The inboard half of a gearmotor's output shaft, which turns a counting disc. Depths are from the housing's seam, inboard positive.
- Housing floor from 8.0 to 9.4 mm, with a 6.6 mm running bore; radial load about 5 N.
- Steel spindle enters from the seam side: 2.5 mm round down to a shoulder at 2.0 mm, then 2 mm square down to 6.5 mm. Both halves of the shaft turn together on it.
- A loose gear on that spindle has its face at -0.55 mm and needs something to run against.
- A crown gear of 8.4 mm radius turns 11.25 mm away, between 1.9 and 4.5 mm deep.
- Outside: 5.4 mm shaft with flats 3.7 mm apart, tip at 18.4 mm. A spare road wheel may be fitted here too, with 0.08 N m.
- Greased, 200 rpm, 40,000 a year.

The crown gear passes 2.85 mm from this shaft's axis, and the loose gear beyond it still needs a thrust face. That calls for a slim sleeve: 5 mm across at its end, so it clears the crown by about 0.3 mm. It reaches past the seam to -0.45 mm and leaves the gear 0.1 mm of play.

Deeper in, an 8 mm collar bears on the housing floor with 0.1 mm of play, and a 6.4 mm journal runs in the bore. Acetal does this greased, without a bush. Beyond the floor the two flats run out to the tip, where there is a 1.8 mm hole.

The round bore at the mouth holds the spindle straight. The square socket behind is 0.04 mm under size, has small ribs along the corners, and goes 0.3 mm deeper than the spindle, so the shoulder seats and fixes the length.

It is injection moulded, with the gate on the collar's rim, where nothing runs. Slides form the two-flat end.

CAD program (FreeCAD, mm):

```python
"""Shaft end. The inboard end, for the encoder disc; its sleeve takes the loose gear's thrust.
z = 0 is the housing's seam and +z points inboard, like the brief's depths. Only MIDDLE_FOOT and FIRST_GEAR_Z count outboard as positive."""

import math

import FreeCAD as App
import Part
from FreeCAD import Vector

FOUR_WAYS = [(angle, 0) for angle in (0, 90, 180, 270)]
PIN_TAPER = 0.1  # draft of a boss or core pin, on its radius
BOX_HALF = 9.4
BOX_WALL = 1.4
BOX_FLOOR = BOX_HALF - BOX_WALL
SHAFT_D, SHAFT_FLATS, SHAFT_TIP = 5.4, 3.7, 18.4  # the TT motor's two-flat shaft
SHAFT_HOLE_D, SHAFT_HOLE_L = 1.8, 5.5
BEARING_D, JOURNAL_PLAY, JOURNAL_END = 6.6, 0.2, BOX_HALF + 0.2
THRUST_D, THRUST_T, SLEEVE_D, END_PLAY = 8, 1.2, 5, 0.1
GRIP = 0.04  # interference of a pressed-on plastic part's walls
BITE, CRUSH_R = 0.1, 0.3  # its crush ribs stand this far into the shaft, and grip when the walls come out loose
SPINDLE_D = 2.5
SQUARE = 2
SQUARE_L = 4.5
SOCKET_ROOM = 0.3
MIDDLE_FOOT = -2
FIRST_GEAR_Z = 0.55


def two_flats(diameter, flats, z):
    r, y = diameter / 2, flats / 2
    x = math.sqrt(r**2 - y**2)
    a, b, c, d = Vector(x, -y, z), Vector(x, y, z), Vector(-x, y, z), Vector(-x, -y, z)
    edges = [
        Part.Arc(a, Vector(r, 0, z), b).toShape(),
        Part.LineSegment(b, c).toShape(),
        Part.Arc(c, Vector(-r, 0, z), d).toShape(),
        Part.LineSegment(d, a).toShape(),
    ]
    return Part.Face(Part.Wire(edges))


def crush_ribs(across, places, z, length, bite=BITE):
    """The ribs in a socket for a shaft of that size; places: each rib's direction, and its offset along the wall."""
    return [
        Part.makeCylinder(CRUSH_R, length, Vector(across / 2 - bite + CRUSH_R, offset, z)).rotated(
            Vector(0, 0, 0), Vector(0, 0, 1), angle
        )
        for angle, offset in places
    ]


def output_stub(mouth, shoulder):
    """Thrust collar, journal and two-flat end of the output shaft toward +z; and its two hollows.
    The spindle's round middle enters at mouth and stops at shoulder, where the square socket begins. Ribs along the corners grip both."""
    seat = BOX_FLOOR - END_PLAY
    collar = Part.makeCylinder(THRUST_D / 2, THRUST_T, Vector(0, 0, seat - THRUST_T))
    journal = Part.makeCylinder((BEARING_D - JOURNAL_PLAY) / 2, JOURNAL_END - seat, Vector(0, 0, seat))
    tip = two_flats(SHAFT_D, SHAFT_FLATS, JOURNAL_END).extrude(Vector(0, 0, SHAFT_TIP - JOURNAL_END))
    tip = tip.makeChamfer(0.3, [e for e in tip.Edges if e.CenterOfMass.z > SHAFT_TIP - 0.001])
    stub = collar.multiFuse([journal, tip]).removeSplitter()

    # the ribs fill the socket's corners, so a plain box will do
    side = SQUARE - GRIP
    socket = Part.makeBox(side, side, SQUARE_L + SOCKET_ROOM, Vector(-side / 2, -side / 2, shoulder))
    # turned to put the seam under a rib
    bore = Part.makeCylinder((SPINDLE_D - GRIP) / 2, shoulder - mouth, Vector(0, 0, mouth))
    bore = bore.rotated(Vector(0, 0, 0), Vector(0, 0, 1), 45)
    ribs = crush_ribs(SPINDLE_D, [(45 + angle, 0) for angle, _ in FOUR_WAYS], mouth, SHAFT_TIP)
    lead_in = Part.makeCone(SPINDLE_D / 2 + 0.3, SPINDLE_D / 2 - BITE - 0.05, 0.45, Vector(0, 0, mouth))
    spindle_hole = bore.fuse(socket).cut(ribs).fuse(lead_in).removeSplitter()
    shaft_hole = Part.makeCylinder(SHAFT_HOLE_D / 2, SHAFT_HOLE_L, Vector(0, 0, SHAFT_TIP - SHAFT_HOLE_L))
    return stub, [spindle_hole, shaft_hole]


mouth = END_PLAY - FIRST_GEAR_Z
stub, hollows = output_stub(mouth, -MIDDLE_FOOT)
sleeve = Part.makeCone(SLEEVE_D / 2, SLEEVE_D / 2 + PIN_TAPER, BOX_FLOOR - 1 - mouth, Vector(0, 0, mouth))
end = sleeve.fuse(stub).removeSplitter().cut(hollows)

result = end.removeSplitter()
Part.show(result)
```
